Design the arm by which a hand turns the spindle of a small grinding fixture. It joins the spindle's hollow hub to a revolving handle.

- Hub: a neck 33.97 mm across and 13 mm long, behind a shoulder 40 mm across. Work passes through the hub, so its open end stays free.
- Angle: the neck has a round pocket, 3.2 mm across and 1 mm deep, 6.5 mm from the shoulder. Seen from behind, it lies 115 degrees clockwise from the handle.
- Handle: its axle stands parallel to the spindle, 62 mm away. It has an M8 stud 12 mm long and a 9.9 mm shoulder that bears on the arm's rear face.
- Load: 100 N at the handle in either direction, or 6.2 N m, without slipping on the neck.
- The arm comes off once a year and returns to the same angle.
- The machine's chuck lies 81 mm below the spindle's axis. The handle is 17 mm across at its widest, and the fixture's base ends 32 mm in front of the hub's shoulder.
- Coolant and grit. 300 a year.

A plain neck has to carry 6.2 N m and still let the arm come off for service, so the arm grips it with a split eye. It is milled from C45 flat bar and satin chromed against coolant.

The eye is bored 34 mm, with a 3 mm wall that matches the 40 mm hub. An M4 pinch screw crosses the arm 39 mm from the axis, its head seated in an 8 mm counterbore. The 1.2 mm slit runs from the eye right into the axle's hole. If it stopped just past the screw, solid metal there would hold the halves apart. The pinch is estimated to hold 10 N m, which is still to be tested.

An M3 set screw through the eye's wall stands in the neck's pocket and fixes the angle.

The arm is 13 mm thick, as long as the neck, and hides the 12 mm stud. It tapers to a 16 mm end, which passes 81 - 70 = 11 mm above the chuck.

The hand has no such room: under the handle there are only 81 - 62 - 8.5 = 10.5 mm, and the chuck would trap the fingers round it. The fixture's instructions therefore say: "Set the crank end of the base flush with the chuck's edge, so that the crank and its handle turn beyond the chuck. Above the chuck, the handle traps fingers." The base ends 32 mm in front of the arm, so it still rests wholly on the chuck, and the arm turns 32 mm clear of the edge.

CAD program (OpenSCAD, mm):

```openscad
// Crank. It turns beyond the chuck's edge, as the handle would trap fingers above the chuck.

$fn = 96;

M3 = 3;
M4 = 4;
M8 = 8;
CLEAR_M4 = 4.5;  // ISO 273 medium
CBORE_M4 = 8;
HUB_D = 40;
NECK_D = 34;
CRANK_R = 62;
CRANK_T = 13;
CRANK_END_D = 16;
SLIT_W = 1.2;
SLIT_END = CRANK_R;  // runs into the axle's hole, so that the pinch screw can close the eye
PINCH_Y = -39;
CRANK_SET_ANGLE = 155;
PINCH_SEAT = 8.5;
eps = 0.01;

module crank_outline() {
    hull() {
        circle(d = HUB_D);
        translate([0, -CRANK_R]) circle(d = CRANK_END_D);
    }
}

module pinch_hole() {
    translate([0, PINCH_Y, CRANK_T / 2]) rotate([0, 90, 0]) {
        translate([0, 0, PINCH_SEAT]) cylinder(d = CBORE_M4, h = HUB_D / 2 - PINCH_SEAT);
        cylinder(d = CLEAR_M4, h = PINCH_SEAT + eps);
        translate([0, 0, -HUB_D / 2]) cylinder(d = M4, h = HUB_D / 2 + eps);
    }
}

module set_hole() {
    depth = HUB_D - NECK_D;
    rotate([0, 0, CRANK_SET_ANGLE])
        translate([HUB_D / 2 - depth, 0, CRANK_T / 2])
            rotate([0, 90, 0])
                cylinder(d = M3, h = depth + eps);
}

module crank() {
    difference() {
        linear_extrude(CRANK_T)
            difference() {
                crank_outline();
                circle(d = NECK_D);
                translate([-SLIT_W / 2, -SLIT_END]) square([SLIT_W, SLIT_END]);
            }
        translate([0, -CRANK_R, -eps]) cylinder(d = M8, h = CRANK_T + 2 * eps);
        pinch_hole();
        set_hole();
    }
}

crank();
```
